Design the fixed core of a propeller motor, which joins windings and bearings to a pod. Heights count from the pod's flat top. The pod has a 26.05 mm locating bore and four 4.5 mm holes on a 33 mm circle. The winding core has a 26 mm bore, is 18 mm high and stands at 6 mm; its coils hang 2.5 mm below it, from 21 to 29.5 mm radius. A magnet ring turns outside them, its lower edge at 2.8 mm, and cooling air must enter beneath. Two bearings, 10 x 22 x 6 mm, carry the shaft and should stand as far apart as the height of 28 mm from -2 to 26 mm allows. A 10 mm cable plug passes down 26 mm from the axis, midway between two of the four holes. Peak lift is 100 N and peak torque 3 N m. The yearly need is 1,200.

Everything here is round about one axis, and the bearing seats must be true to it, so I turn it from 6061 and then drill and tap it in a jig.

A 26 mm post carries the windings, bonded on. Over 18 mm of height the bond sees 3,000 / 13 / 1,470 = 0.16 MPa at peak torque. The bearings sit at the two ends, 22 mm apart between centres. Each seat is 0.01 mm tight and ends at a shoulder, because the bore between them is only 19.5 mm. Lift therefore presses the lower bearing up against metal instead of pulling it out of its fit. Aluminium outgrows the steel rings by 22 x 0.0000115 = 0.00025 mm per degree, so the seats lose their grip about 40 °C above room temperature. The outer rings must therefore be set in retaining compound, which holds them when the motor is hot.

The hub under the windings is 41 mm across, which clears the coils by 0.5 mm and gives the four M4 threads 6 mm. The flange is only 1.5 mm thick, so 1.3 mm stays open below the magnet ring for air. A 10.5 mm hole passes the plug.

The model, in CadQuery:

```python
"""Motor base. The pod's flat top lies at z = 13.5 (POD_TOP), not at z = 0."""

import cadquery as cq

POD_TOP = 13.5
WIRE_X = -26
WIRE_D = 10.5
BASE_PILOT_Z, BASE_R, BASE_TOP, BASE_HUB_R, POST_R, POST_TOP = 11.5, 32.5, 15, 20.5, 13, 39.5  # cooling air enters between the flange and the magnet ring
BEARING_OD = 22
BEARING_W = 6
BEARING_LAND = 19.5
MOTOR_PCD = 33
BEARING_SEAT = BEARING_OD - 0.01
STATOR_Z = 19.5


def turned(profile):
    """Revolves (radius, z) points about z."""
    return cq.Workplane("XZ").polyline(profile).close().revolve(360, (0, 0, 0), (0, 1, 0))


BEARING_Z = (BASE_PILOT_Z, POST_TOP - BEARING_W)
BASE_OUTSIDE = [(POST_R - 0.4, BASE_PILOT_Z), (POST_R, BASE_PILOT_Z + 0.4), (POST_R, POD_TOP), (BASE_R, POD_TOP), (BASE_R, BASE_TOP), (BASE_HUB_R, BASE_TOP), (BASE_HUB_R, STATOR_Z),
                (POST_R, STATOR_Z), (POST_R, POST_TOP - 0.4), (POST_R - 0.4, POST_TOP)]
BASE_INSIDE = [(BEARING_SEAT / 2 + 0.3, POST_TOP), (BEARING_SEAT / 2, POST_TOP - 0.3), (BEARING_SEAT / 2, BEARING_Z[1]), (BEARING_LAND / 2, BEARING_Z[1]),
               (BEARING_LAND / 2, BEARING_Z[0] + BEARING_W),
               (BEARING_SEAT / 2, BEARING_Z[0] + BEARING_W), (BEARING_SEAT / 2, BASE_PILOT_Z + 0.3), (BEARING_SEAT / 2 + 0.3, BASE_PILOT_Z)]


def make_motor_base():
    return (
        turned(BASE_OUTSIDE + BASE_INSIDE)
        .copyWorkplane(cq.Workplane("XY", origin=(0, 0, POD_TOP)))
        .polarArray(MOTOR_PCD / 2, 45, 360, 4)
        .circle(4 / 2)
        .cutBlind(STATOR_Z - POD_TOP)
        .copyWorkplane(cq.Workplane("XY", origin=(0, 0, POD_TOP)))
        .pushPoints([(WIRE_X, 0)])
        .circle(WIRE_D / 2)
        .cutBlind(BASE_TOP - POD_TOP)
    )


result = make_motor_base()
```
